When a welding torch hits something, a spring-loaded sensor lets it tilt. This part joins the torch's holder to the sensor's moving stem.

Datum: the stem's end face, forward positive, in mm.
- Stem: 34 outside, bore 22, six M3 threads on a 28 circle.
- Torch holder: face at 38, pilot 35 reaching back to 32, four M3 screws on a 42 circle with 6 for thread, and a 3 dowel at radius 22, midway between two of these screws and at the angle of a stem screw. The torch body behind the pilot is live; it is up to 30 across and ends at 12.
- Torch cable: comes through the stem's bore.
- Rubber boot: 56 inside, with a bead 1.6 wide from -1 to 0.6. It rolls in the fixed housing's 66 bore.
- Housing lip: at -10. The part may travel back 8 and must then stop on it.
- Crash moment: 10.9 N m.
- 1,500 a year.

Stem and holder share an axis, so I turn the cup from 6061 aluminium. It is light, which matters at the end of an arm.

The rear edge lies at -2. It laps the stem by 2 mm in a 34.03 recess, which centres the cup, and it leaves exactly the 8 mm of travel before it meets the lip. The outside is 56, to suit the boot, whose bead snaps into a groove with a 54 root.

A 6 mm floor rests on the stem's end. Its six screws go in from the front, and their heads just fit between the 22 cable hole and the 35 wall. In front of the floor the bore stays at 35.03, so it takes the live torch body with 2.5 mm of air all round, and centres the holder's pilot.

A crash of 10.9 N m adds 4 x 10,900 / (6 x 28) = 260 N to the worst stem screw, and the same to the worst of the holder's four. M3 is enough for both.

The model, in OpenSCAD:

```openscad
// Sensor cup. z points forward; the brief's datum, the stem's end face, lies at z = 234.

$fn = 96;
eps = 0.01;

// M3 screws
SCREW_D = 3;
PITCH = 0.5;
TAP_DRILL = 2.5;
CLEARANCE = 3.4;

HOLDER_X = 272;
SENSOR_STROKE = 8;
LIP_FRONT = 224;
CUP_BACK = LIP_FRONT + SENSOR_STROKE;
STEM_D = 34;
STEM_BORE = 22;
BOOT_IN = 56;
CUP_GROOVE = [BOOT_IN - 2, CUP_BACK + 1, 1.6];  // root diameter, start, width
CUP_SCREW_PCD = 28;
CUP_SCREW_GRIP = 6;
HOLDER_PCD = 42;
HOLDER_SCREW_LENGTH = 30;
HOLDER_SCREW_GRIP = 24;
HOLDER_DOWEL = [22, 0, HOLDER_X];
DOWEL_D = 3;
DOWEL_LENGTH = 8;
HOLDER_PILOT = 35;

// The corners of a groove in a half section.
function grooved(d, root, start, wide) =
    [[d, start], [root, start], [root, start + wide], [d, start + wide]];

CUP_PROFILE = concat(
    [[STEM_D + 0.03, CUP_BACK], [BOOT_IN, CUP_BACK]],
    grooved(BOOT_IN, CUP_GROOVE[0], CUP_GROOVE[1], CUP_GROOVE[2]),
    [
        [BOOT_IN, HOLDER_X - 2],
        [52, HOLDER_X],
        [HOLDER_PILOT + 1, HOLDER_X],
        [HOLDER_PILOT + 0.03, HOLDER_X - 0.5],
        [HOLDER_PILOT + 0.03, CUP_BACK + 8],
        [STEM_BORE, CUP_BACK + 8],
        [STEM_BORE, CUP_BACK + 2],
        [STEM_D + 0.03, CUP_BACK + 2]
    ]
);

// Revolves a half section of (diameter, height) corners.
module turned(profile) {
    rotate_extrude()
        polygon([for (p = profile) [p[0] / 2, p[1]]]);
}

module around(pcd, count, first = 0) {
    for (k = [0 : count - 1])
        rotate([0, 0, first + k * 360 / count])
            translate([pcd / 2, 0, 0])
                children();
}

// A blind thread has its tap drill's depth below it.
module tapped(depth) {
    translate([0, 0, -depth])
        cylinder(d = SCREW_D, h = depth + eps);
    translate([0, 0, -depth - 2 * PITCH])
        cylinder(d = TAP_DRILL, h = depth + 2 * PITCH + eps);
}

module reamed(d, depth) {
    turned([[0, eps], [d, eps], [d, -depth], [0, -depth - 0.3 * d]]);
}

difference() {
    turned(CUP_PROFILE);

    // cup screws
    translate([0, 0, CUP_BACK + 8 - CUP_SCREW_GRIP - eps])
        around(CUP_SCREW_PCD, 6)
            cylinder(d = CLEARANCE, h = CUP_SCREW_GRIP + 2 * eps);

    // holder screws
    translate([0, 0, HOLDER_X])
        around(HOLDER_PCD, 4, 45)
            tapped(HOLDER_SCREW_LENGTH - HOLDER_SCREW_GRIP + 2 * PITCH);

    // holder dowel, a tight fit
    translate(HOLDER_DOWEL)
        reamed(DOWEL_D - 0.02, DOWEL_LENGTH / 2 + 0.5);
}
```
